- What it does: front wall of a toy robot's body. Coins slide over its top edge into the belly when the head tips back.
- Datum: centre line, and height from the floor's top.
- Side walls: 3 mm thick, inner faces 52 apart, each with slots 8.4 × 3 at heights 10.5 and 36.5 and a 2 mm screw entering sideways at 23.5.
- Floor: slots 8.4 × 3 at x = ±15.5.
- Head: its face panel comes down flush above this wall, its lower edge at height 47.15. A lip 27.1 wide with 1.9 mm corners hangs from it down to 42.35. They must not rub.
- Coins: up to 25 mm across, 6 g.
- Children assemble it without glue. 20,000 a year.

The wall has to locate two sides and a floor before any screw is in, and leave the mouth free.

It is 3 mm plywood, laser-cut. Six tabs, two per side and two below, are each 0.08 mm longer than their slots. L-shaped cuts 0.2 mm wide free their flanks, so they spring in by hand and hold. Between the side tabs a slit 1.4 mm wide and 4.4 mm deep lets each 2 mm screw cut its thread in the panel's edge.

The top edge stands at 46.85, which leaves 0.3 mm under the face. The notch for the lip is 27.7 mm wide and 4.8 mm deep with the same 1.9 mm corners, so the gap is 0.3 mm beside and below the lip too. With the head open, the notch also lowers the sill under the coin, and it is wider than the largest one.

The part in FreeCAD (millimetres):

```python
"""Chest."""

import FreeCAD as App
import Part
from FreeCAD import Vector

T = 3
TAB = 8.4  # usual slot length
GRIP = 0.08  # a sprung tab is so much longer than its slot
TAB_LEAD = 0.4  # lead-in at a tab's tip
FINGER = 2.2  # sprung flank of a tab, and the depth of its root
RELIEF = 0.2  # cut that frees the flank
SLIT_W, SLIT_L = 1.4, 4.4  # edge slit that a screw bites into
PAD_T = 2
LEG_H = 24.5
BODY_H = 47
FOOT_Z = PAD_T + T
FLOOR_Z = FOOT_Z + LEG_H
WIDTH = 58
SIDE_X = WIDTH / 2 - T  # inner face of the sides
LIP_W, LIP_H, LIP_R, LIP_GAP = 27.4, 4.8, 1.9, 0.3
CHEST_SCREW_Z, CHEST_TAB_PITCH, CHEST_FLOOR_PITCH = 53, 26, 31
DOWN = 180
LEFT = 90
RIGHT = -90


def pair(middle, pitch):
    return middle - pitch / 2, middle + pitch / 2


def plate(width, height, x, y):
    """A plate centred on x that rises from y."""
    return Part.makeBox(width, height, T, Vector(x - width / 2, y, 0))


def placed(shape, at, way):
    placement = App.Placement(Vector(*at, 0), App.Rotation(Vector(0, 0, 1), way))
    return shape.transformed(placement.toMatrix())


def round_corners(body, radius, *places):
    middles = [Vector(x, y, T / 2) for x, y in places]
    edges = [e for e in body.Edges if any(e.CenterOfMass.distanceToPoint(m) < 0.001 for m in middles)]
    return body.makeFillet(radius, edges)


def tab_blank(length):
    half = length / 2
    points = [(-half, 0), (half, 0), (half, T - TAB_LEAD), (half - TAB_LEAD, T), (TAB_LEAD - half, T), (-half, T - TAB_LEAD), (-half, 0)]
    wire = Part.makePolygon([Vector(x, y, 0) for x, y in points])
    return Part.Face(wire).extrude(Vector(0, 0, T))


def sprung_tab(body, at, way, length=TAB):
    """A tab on a panel's edge; two L-shaped cuts let its flanks spring in the slot."""
    body = body.fuse(placed(tab_blank(length + GRIP), at, way))
    for side in (-1, 1):
        upright = plate(RELIEF, T + FINGER, side * (length / 2 - FINGER), -FINGER)
        root = plate(FINGER + RELIEF, RELIEF, side * (length - FINGER) / 2, -FINGER - RELIEF / 2)
        body = body.cut(placed(upright.fuse(root), at, way))
    return body


def screw_slit(body, at, way):
    return body.cut(placed(plate(SLIT_W, 2 * SLIT_L, 0, -SLIT_L), at, way))


half, edge = LIP_W / 2 + LIP_GAP / 2, BODY_H - LIP_GAP / 2
chest = plate(2 * SIDE_X, edge, 0, 0)
chest = chest.cut(plate(2 * half, 2 * LIP_H, 0, edge - LIP_H))
chest = round_corners(chest, LIP_R, *[(side * half, z) for side in (-1, 1) for z in (edge, edge - LIP_H)])
for x in pair(0, CHEST_FLOOR_PITCH):
    chest = sprung_tab(chest, (x, 0), DOWN)
for x, way in ((-SIDE_X, LEFT), (SIDE_X, RIGHT)):
    for z in pair(CHEST_SCREW_Z, CHEST_TAB_PITCH):
        chest = sprung_tab(chest, (x, z - FLOOR_Z), way)
    chest = screw_slit(chest, (x, CHEST_SCREW_Z - FLOOR_Z), way)

result = chest.removeSplitter()
Part.show(result)
```
